Between a robot's two pillars, which lean back 9 degrees, an open well holds a stock bin, and this part is the well's visible inner skin and its guard against spilled drinks. It goes in from above along the pillars and rests on four posts with tops at z 240, at (-76, ±80) and (66, ±80); x runs ahead. At the sides it ends at z 485, between steel rails (44 mm wide, inner faces at y ±175.5, feet at about z 335) and tubes that begin at y ±183. Through its floor, hands need an opening of 264 x 136 mm centred at x -16, closed by a lid with a gasket that squeezes to 2 mm, and a key must reach screws at (-8, ±114). The surrounding bowl is open at front and back; 400 a year.

One piece without joints is the surest guard against spills, so the liner is a single U-shaped moulding in light grey ABS, 2.5 mm thick. Its mould opens along the 9 degree lean, which is also the way it goes in past the pillars.

The floor lies at z 244. A kerb 3 mm high and 4 mm wide surrounds the opening and presses into the gasket. Four bosses rise to z 249 and stop the lid there, so the gasket squeezes to 2 mm however hard the screws are turned. They also reach down to the posts, so the load of the bin bypasses the thin floor.

The two key holes, 16 mm wide, have collars up to the lid's level and take rubber plugs. Liquid on the floor can leave only over the front and rear rims. The sides have slots for the rails, open at the top, with 0.4 mm of play at the rails' feet, which the slots' taper widens to 2 mm on each side at the top. These gaps go right through the wall, and left open they would let a drink that runs down a rail get behind the liner. So each rail, once it is screwed in, gets a bead of neutral silicone down both its edges and round its foot. The bead is 5 mm wide, to bridge those 2 mm and the 2.6 mm at the foot's rounded corners, and it starts 10 mm above the liner, so that the drink runs on over it. It is smoothed no higher than the rail's face, on which the trays are screwed, and must be cut before a rail or the liner comes out again. Corners of 78 mm radius are easy to wipe.

CAD program (CadQuery, mm):

```python
"""Well liner. In one piece, on four posts. A kerb round the hatch and a collar round each key's hole leave liquid on the floor one way only: over the rim, at the front and the back.
It is drawn in the robot's frame; the result is then set in the pillars' leaning frame, with its origin at x -9, z 485 and its z up along the pillars."""

import math
import cadquery as cq

WALL = 3
DRAFT = 1
RIB_DRAFT = 0.6
LEAN = 9
PILLAR_X = -9
LOW_SEAM_Z = 485
PILLAR_HALF, CROWN_Y, SKIN_HALF, FULL = 54, 213, 126, 3  # half depth, outer face, and the curve of that face
LINER_Y, LINER_FLAT, LINER_WALL, PIPING_D = 179, 26, 2.5, 4
BOWL_ROWS = [(191, 250, 99, 185, 2.6), (205, 278, 113, 193, 2.4), (230, 288, 129, 199.5, 2.2), (270, 292, 142, 203.5, 2.1), (330, 248, 138, 207.5, 2.2), (400, 182, 136, 210, 2.5),
             (450, 144, 131, 211.5, 2.8), (LOW_SEAM_Z, SKIN_HALF, SKIN_HALF, CROWN_Y, FULL)]  # z, reach behind and ahead of the pillars' line, half width, how full the rear is
FRONT_RIM = [(PILLAR_X + PILLAR_HALF, LOW_SEAM_Z), (57, 425), (73, 373), (93, 322), (117, 282), (139, 252), (160, 229), (190, 216)]  # x, z
REAR_RIM = [(PILLAR_X - PILLAR_HALF, LOW_SEAM_Z), (-56, 425), (-56, 373), (-69, 322), (-93, 282), (-130, 249), (-190, 226), (-280, 213)]
WELL_Z, WELL_R, WELL_BEVELS, WELL_LEG_STATIONS = 244, 78, (24, 38), 12  # floor of the well, its corner, and its bevels at the front and the back
HATCH_X, HATCH_SIZE, HATCH_R, KEY_HOLE = -16, (264, 136), 30, 16  # under the bin: the way to both boards, the fuses and the body's three screws
KERB_W = 4
KERB_H = 3
GASKET_SQUEEZED = 2
RAIL_W = 44
RAIL_W0 = -152
PLATE_T = 4


def both(*points):
    """Each point of the plan on the right and on the left."""
    return [(x, s * y) for x, y in points for s in (-1, 1)]


UPPER_Z = 194
UPPER_TOP = UPPER_Z + PLATE_T
POSTS = [*both((-8, 114)), (-140, 0)]
WELL_POSTS = both((-76, 80), (66, 80))
WELL_POST_D = 12
WELL_POST_L = 42
RAIL_PLAY = 0.4
SHEAR = math.tan(math.radians(LEAN))
LEANING = cq.Location(cq.Vector(PILLAR_X, 0, LOW_SEAM_Z), cq.Vector(0, 1, 0), -LEAN)
SIDES = (-1, 1)  # right, left


def slope(degrees):
    return math.tan(math.radians(degrees))


def cone(d, length, draft=DRAFT):
    """A boss or a core pin, down from the origin, which narrows from its start; a negative draft widens it."""
    return cq.Solid.makeCone(d / 2, d / 2 - length * slope(draft), length, cq.Vector(0, 0, 0), cq.Vector(0, 0, -1))


def circle(d, x, y, z=0):
    return cq.Wire.makeCircle(d / 2, cq.Vector(x, y, z), cq.Vector(0, 0, 1))


def smooth(rows, t):
    """A curve through rows whose first number rises, read at t; it never overshoots them."""
    k = max(i for i in range(len(rows) - 1) if i == 0 or rows[i][0] <= t)
    rates = [[(v - u) / (b[0] - a[0]) for u, v in zip(a, b)] for a, b in zip(rows, rows[1:])]
    slopes = [rates[0], *([2 * p * q / (p + q) if p * q > 0 else 0 for p, q in zip(a, b)] for a, b in zip(rates, rates[1:])), rates[-1]]
    h = rows[k + 1][0] - rows[k][0]
    s = (t - rows[k][0]) / h
    return [(1 + 2 * s) * (1 - s) ** 2 * a + s * (1 - s) ** 2 * h * p + s * s * (3 - 2 * s) * b + s * s * (s - 1) * h * q
            for a, b, p, q in zip(rows[k], rows[k + 1], slopes[k], slopes[k + 1])][1:]


def bowl_row(z, depth):
    """The bowl at a height, so deep under its face: x of the pillars' line, reach behind and ahead of it, half width."""
    (*here, power), above = smooth(BOWL_ROWS, z), smooth(BOWL_ROWS, z + 1)
    behind, ahead, half = (v - depth * math.hypot(1, b - v + way * SHEAR) for v, b, way in zip(here, above, (1, -1, 0)))
    return PILLAR_X - (z - LOW_SEAM_Z) * SHEAR, behind, ahead, half, power


def bowl_half_width(x, z, depth):
    middle, behind, ahead, half, power = bowl_row(z, depth)
    reach, power = (ahead, FULL) if x > middle else (behind, power)
    return half * max(1 - abs((x - middle) / reach) ** power, 0) ** (1 / power)


def rim_curve(rows):
    return cq.Edge.makeSpline([cq.Vector(x, 0, z) for x, z in rows])


def rim_points(front, depth):
    """The left rim of the bowl from the low seam down to the middle, so deep under the face."""
    curve = rim_curve(FRONT_RIM if front else REAR_RIM)

    def on_rim(t):
        p = curve.positionAt(t)
        return cq.Vector(p.x, bowl_half_width(p.x, p.z, depth), p.z)

    def where(y, z, turn):  # the place at which the rim crosses a line of the front view
        lo, hi = 0, 1
        for _ in range(40):
            p = on_rim(mid := (lo + hi) / 2)
            lo, hi = (mid, hi) if (p.z - z) * math.cos(turn) + (p.y - y) * math.sin(turn) > 0 else (lo, mid)
        return on_rim(lo)

    points = [where(*station) for station in well_stations()[:-1]]
    last = where(0.5, WELL_Z, math.pi / 2)
    return [*points, cq.Vector(last.x, 0, last.z)]


def well_stations():
    """The U of the well seen from the front: y, z, and how far its face has turned from upright."""
    z, n = WELL_Z + WELL_R, WELL_LEG_STATIONS
    draft = (LOW_SEAM_Z - z) * slope(DRAFT)
    y = LINER_Y - draft - WELL_R
    return [*((LINER_Y - draft * k / n, LOW_SEAM_Z + (z - LOW_SEAM_Z) * k / n, 0) for k in range(n)),
            *((y + WELL_R * math.cos(a), z - WELL_R * math.sin(a), a) for a in (k * math.pi / 24 for k in range(13))),
            *((y * k / 8, WELL_Z, math.pi / 2) for k in range(7, -1, -1))]


def liner_corners(front, rear, middle, out, flat, depth):
    """A liner between two points of the rim, so deep behind its face: a bevel, a flat through middle, a bevel. out points at the cover."""
    corners = [front, cq.Vector(front.x - flat[0], middle.y, middle.z), cq.Vector(rear.x + flat[1], middle.y, middle.z), rear]
    ways = [(b - a).normalized() for a, b in zip(corners, corners[1:])]
    normals = [(out - way * out.dot(way)).normalized() for way in ways]
    mitres = [normals[0], *((a + b) * (1 / (1 + a.dot(b))) for a, b in zip(normals, normals[1:])), normals[-1]]
    return [p + m * depth for p, m in zip(corners, mitres)]


def liner_line(a, b, c, d):
    ways, blend = [(q - p).normalized() for p, q in ((a, b), (b, c), (c, d))], min((b - a).Length, (d - c).Length) / 8
    b0, b1, c0, c1 = b - ways[0] * blend, b + ways[1] * (blend / 2), c - ways[1] * (blend / 2), c + ways[2] * blend
    return [cq.Edge.makeLine(a, b0), cq.Edge.makeBezier([b0, b, b1]), cq.Edge.makeLine(b1, c0), cq.Edge.makeBezier([c0, c, c1]), cq.Edge.makeLine(c1, d)]


def liner_section(shape, depths=(0, LINER_WALL)):
    """A liner's wall between two depths; shape is what liner_corners takes."""
    face, back = (liner_corners(*shape, depth) for depth in depths)
    return cq.Wire.assembleEdges([*liner_line(*face), cq.Edge.makeLine(face[3], back[3]), *liner_line(*back)[::-1], cq.Edge.makeLine(back[0], face[0])])


LINER_DEPTH = WALL + PIPING_D  # the liner's edge lies so far inside the cover's face


def well_shapes():
    """The well's liner at each station, from the left seam round to the right one."""
    left, pillar = [], PILLAR_HALF - LINER_FLAT
    for (y, z, turn), *rims in zip(well_stations(), rim_points(True, LINER_DEPTH), rim_points(False, LINER_DEPTH)):
        flares = [abs(p.x - bowl_row(p.z, 0)[0]) - PILLAR_HALF for p in rims]
        bevels = [pillar + 0.2 * flare * math.cos(turn) ** 2 + (last - pillar) * math.sin(turn) ** 2 for flare, last in zip(flares, WELL_BEVELS)]
        left.append((*rims, cq.Vector(0, y, z), cq.Vector(0, math.cos(turn), -math.sin(turn)), bevels))
    return left + [(*(cq.Vector(p.x, -p.y, p.z) for p in points), flat) for *points, flat in left[-2::-1]]


def well_loft(sections):
    """Through a section at each station of the well: a straight leg, the round between the legs, and the other leg."""
    k = WELL_LEG_STATIONS
    left, middle, right = (cq.Solid.makeLoft(run) for run in (sections[:k + 1], sections[k:-k], sections[-k - 1:]))
    return middle.fuse(left, right)


LID_Z = WELL_Z + KERB_H + GASKET_SQUEEZED


def along_lean(outline, z0, z1, level):
    """An outline of the plan, true at one level, drawn along the lean between two heights."""
    foot = outline.moved(cq.Location(cq.Vector((level - z0) * SHEAR, 0, z0)))
    return cq.Solid.extrudeLinear(foot, [], cq.Vector((z0 - z1) * SHEAR, 0, z1 - z0))


def hatch_plan(grow):
    length, width = (size - 2 * HATCH_R for size in HATCH_SIZE)
    return cq.Workplane("XY", origin=(HATCH_X, 0, 0)).rect(length, width).offset2D(HATCH_R + grow).val()


def rail_slots(grow=0):
    """Each rail stands in a slot of the well's liner, which is open at the top. A bead of silicone then seals its edges and foot."""
    u, w = RAIL_W / 2 + RAIL_PLAY + grow, RAIL_W0 - RAIL_PLAY - grow
    wider = (20 - w) * slope(RIB_DRAFT)
    return [
        cq.Workplane("XZ", origin=(0, s * LINER_Y + 7, 0))
        .polyline([(-u, w), (u, w), (u + wider, 20), (-u - wider, 20)]).close()
        .extrude(14)
        .val().moved(LEANING)
        for s in SIDES
    ]


def key_places():
    """The tops of the collars round the two holes for the key."""
    return [cq.Location(cq.Vector(x, y, LID_Z), cq.Vector(0, 1, 0), -LEAN) for x, y in POSTS[:2]]


middle, top, sole = WELL_Z - LINER_WALL / 2, WELL_Z + KERB_H, UPPER_TOP + WELL_POST_L

liner = cq.Workplane(obj=well_loft([liner_section(shape) for shape in well_shapes()]))
liner = liner.union(along_lean(hatch_plan(KERB_W), middle, top, top))

for x, y in WELL_POSTS:  # bosses, widest in the wall
    rows = ((sole, 0.1), (middle, 0), (LID_Z, 0.25))
    liner = liner.union(cq.Solid.makeLoft([circle(WELL_POST_D - 2 * less, x + (WELL_Z - z) * SHEAR, y, z) for z, less in rows], True))

below = cq.Workplane("XY").box(600, 600, middle, centered=(True, True, False))
for place in key_places():
    collar = cq.Workplane(obj=cone(KEY_HOLE + 6, 12, -DRAFT).moved(place)).cut(below)
    liner = liner.union(collar).cut(cone(KEY_HOLE, 15, RIB_DRAFT).moved(place))

liner = liner.cut(along_lean(hatch_plan(0), sole - 5, LID_Z, top))
for x, y in WELL_POSTS:
    liner = liner.cut(along_lean(circle(6, x, y), sole - 1, LID_Z + 1, WELL_Z))
for slot in rail_slots():
    liner = liner.cut(slot)

result = cq.Workplane(obj=liner.val().moved(LEANING.inverse))
```
